Water and dirt enter a pool robot through a slot in its floor, and this part leads them up into the filter basket. All positions are in mm from floor level midway between the axles: x across, y rearward, z up.

- Chassis floor: top at z 17. Slot x ±115, y −96 to −76. Screws of 3.5 mm come from below at (±85, −107) and (±85, −36.5).
- Basket inlet: a chimney, x ±60, y −78 to −46, corners R6.5, open at the basket's floor, z 55. The basket drops over the duct from above.
- A soft seal, 3.4 wide and 2.4 thick, is stretched on round the inlet and needs a ledge at z 49.
- Room on the floor: x ±138, y −115 to −31.
- Flow about 12 m³/h with leaves and grit; chlorinated water.
- 30,000 a year.

The slot is wide and shallow and the chimney is half as wide, so the duct is a funnel. It is moulded in polypropylene with 2.2 mm walls; the funnel's sloping front is thicker, up to 3.1 mm. All of it narrows upward, so it draws straight off one core.

The spigot is 118.6 × 30.6 mm at its foot, which with its taper leaves about 0.9 mm all round in the chimney. It reaches 12 mm past the basket's floor and tapers by 1.5°, so the basket finds it when it is dropped in. Its narrowest inside is about 113 × 25 mm. At 12 m³/h the water moves there at 1.2 m/s, against 0.7 m/s in the slot. Between the two it is slower: just above the floor the funnel is 234 × 53 mm inside, and the water rises there at only 0.27 m/s on average. Leaves are carried on, but grit can settle on the 32 mm of chassis floor behind the slot. Before the duct is made, that floor must get a ramp, steeper than the 30° or so at which wet grit lies still: rising at 40° from the slot's rear edge to 26 mm at the duct's rear wall, with its ends cut to clear the funnel's sloping ends.

A shoulder 3.8 mm wide at z 49 seats the seal. At the bottom a 2.4 mm flange lies on the chassis floor, and four bosses take the screws from below, so nothing stands in the flow.

The part in CadQuery (millimetres):

```python
"""Intake duct."""

import math
import cadquery as cq

DRAFT = 0.6
WALL = 3  # thickness of the chassis floor
PILOT = {2.9: 2.3, 3.5: 2.8, 4.2: 3.3}  # holes for thread-forming screws
BOSS = {2.9: 6.4, 3.5: 7.6, 4.2: 8.4}
FLOOR_Z = 14
INTAKE_WIDTH = 230
INTAKE_Y = (-96, -76)
DUCT_SCREWS = [(s * 85, y) for s in (1, -1) for y in (-107, -36.5)]
DUCT_SEAT_Z = 49
DUCT_SHOULDER = 3.8
DUCT_PLAY = 0.7
BASKET_FLOOR_Z = 55
CHIMNEY_X = 60
CHIMNEY_Y = (-78, -46)


def lean(height, draft=DRAFT):
    return abs(height) * math.tan(math.radians(draft))


def cones(d, start, end, points):
    """Bosses or holes, d across at start and narrowing toward end."""
    return (
        cq.Workplane("XY", origin=(0, 0, start))
        .pushPoints(points)
        .circle(d / 2)
        .extrude(end - start, taper=DRAFT)
    )


def outline(z, half, front, rear, r):
    """A rounded rectangle at height z, centred on x = 0."""
    return (
        cq.Sketch()
        .rect(2 * half, rear - front)
        .vertices()
        .fillet(r)
        .reset()
        .moved(cq.Location(cq.Vector(0, (front + rear) / 2, z)))
    )


def block(half, front, rear, start, end, r, draft=DRAFT):
    """A rectangle with corner radius r at start, narrowing toward end."""
    less = lean(end - start, draft)
    return (
        cq.Workplane("XY")
        .placeSketch(
            outline(start, half, front, rear, r),
            outline(end, half - less, front + less, rear - less, r - less),
        )
        .loft(ruled=True)
    )


def duct_neck(grow=0):
    """The spigot's outline at its foot, grown outward: half width, front, rear, corner radius."""
    less = DUCT_PLAY - grow
    return CHIMNEY_X - less, CHIMNEY_Y[0] + less, CHIMNEY_Y[1] - less, 6 + grow


def duct_body(inset=0):
    """A funnel from the floor slot to a shoulder for the seal, and a spigot that enters the basket's chimney."""
    floor, (half, front, rear, r) = FLOOR_Z + WALL, duct_neck(DUCT_SHOULDER - inset)
    rows = [
        (floor, INTAKE_WIDTH / 2 + 4 - inset, INTAKE_Y[0] - 3.5 + inset, rear + 0.8, 6 - inset),
        (floor + 8 - inset * 0.7, INTAKE_WIDTH / 2 + 3.5 - inset, INTAKE_Y[0] - 3 + inset, rear + 0.6, 6 - inset),
        (DUCT_SEAT_Z - inset, half + inset * 0.8, front, rear, r),
    ]
    funnel = cq.Workplane("XY").placeSketch(*[outline(*row) for row in rows]).loft(ruled=True)
    half, front, rear, r = duct_neck(-inset)
    return funnel.union(block(half, front, rear, DUCT_SEAT_Z - inset, BASKET_FLOOR_Z + 12, r, 1.5))


def make_intake_duct():
    floor, half = FLOOR_Z + WALL, INTAKE_WIDTH / 2 + 8
    return (
        duct_body()
        .union(block(half, DUCT_SCREWS[0][1] - 4.5, DUCT_SCREWS[1][1] + 4.5, floor, floor + 2.4, 8, 2))
        .union(cones(BOSS[3.5], floor + 1, floor + 12, DUCT_SCREWS))
        .cut(duct_body(2.2))
        .cut(cones(PILOT[3.5], floor, floor + 12, DUCT_SCREWS))
    )


result = make_intake_duct()
```
